Turning this ring sets the torque of a motor's spring-applied brake on site, from about 30 Nm down to 15 Nm, with hand tools. It screws into the rear of the magnet body, in a Ø74 x 1.5 mm thread, down to a seat from which all positions here are measured; there it backs four Ø10.3 mm plungers centred on Ø60, each pushed by a spring of 130 N that eases to 15 N over 4.5 mm. A radial M5 lock screw, centred 15 mm behind the seat, must hold any setting and stop the ring after those 4.5 mm, and a Ø40 x 7 mm lip seal, pressed in from behind, must close the gap to a turning Ø24 shaft against dust and spray; 4,000 a year.

The ring is a screw, a spring seat and a seal carrier in one, all of it round, so it is turned from free-cutting bar and zinc plated against damp.

Its thread is only 8 mm long, and behind it the ring narrows to a Ø66 neck. The lock screw presses on this neck at any setting. The shoulder between them is the stop: the screw's front edge lies at 15 − 2.5 = 12.5 mm, so the shoulder meets it after 12.5 − 8 = 4.5 mm, or three turns. The fitter can't ease the springs any further or unscrew the ring by mistake.

The front face is flat out to Ø72, so all four plungers rest fully on it under 4 × 130 = 520 N. The seal sits 7.5 mm deep against a 2 mm ledge, with a lead-in at the mouth.

Four blind Ø5 holes take a pin spanner. They lie midway between seal seat and neck, with about 4 mm of steel on either side.

The model, in FreeCAD:

```python
"""Adjustment ring."""

import math

import FreeCAD as App
import Part
from FreeCAD import Vector

SEAL_SEAT = 7.5
SEAL_LEDGE = 2
RING_D = 74
RING_L = 21
RING_THREAD_L = 8
RING_NECK = 66
RING_SEAL_D, RING_PIN_R, RING_PIN_D, RING_PIN_L = 40, 26.5, 5, 6


def turned(*corners):
    """Revolves an outline of (r, z) about z."""
    points = [Vector(r, 0, z) for r, z in corners]
    face = Part.Face(Part.makePolygon(points + points[:1]))
    return face.revolve(Vector(0, 0, 0), Vector(0, 0, 1), 360)


def seal_seat(d, face, way):
    """(r, z) from the lead-in at the face, along way, to the ledge that the seal is pressed onto."""
    floor = face + way * SEAL_SEAT
    return [(d / 2 + 0.3, face), (d / 2, face + way), (d / 2, floor), (d / 2 - SEAL_LEDGE, floor)]


RING_PROFILE = [(RING_NECK / 2 - 1, RING_L), (RING_NECK / 2, RING_L - 1), (RING_NECK / 2, RING_THREAD_L), (RING_D / 2 - 1, RING_THREAD_L), (RING_D / 2, RING_THREAD_L - 1)]

part = turned(*RING_PROFILE, (RING_D / 2, 1), (RING_D / 2 - 1, 0), (RING_SEAL_D / 2 - SEAL_LEDGE, 0), *reversed(seal_seat(RING_SEAL_D, RING_L, -1)))
for i in range(4):
    angle = math.radians(90 * i)
    base = Vector(RING_PIN_R * math.cos(angle), RING_PIN_R * math.sin(angle), RING_L - RING_PIN_L)
    part = part.cut(Part.makeCylinder(RING_PIN_D / 2, RING_PIN_L + 1, base))

result = part
Part.show(result)
```
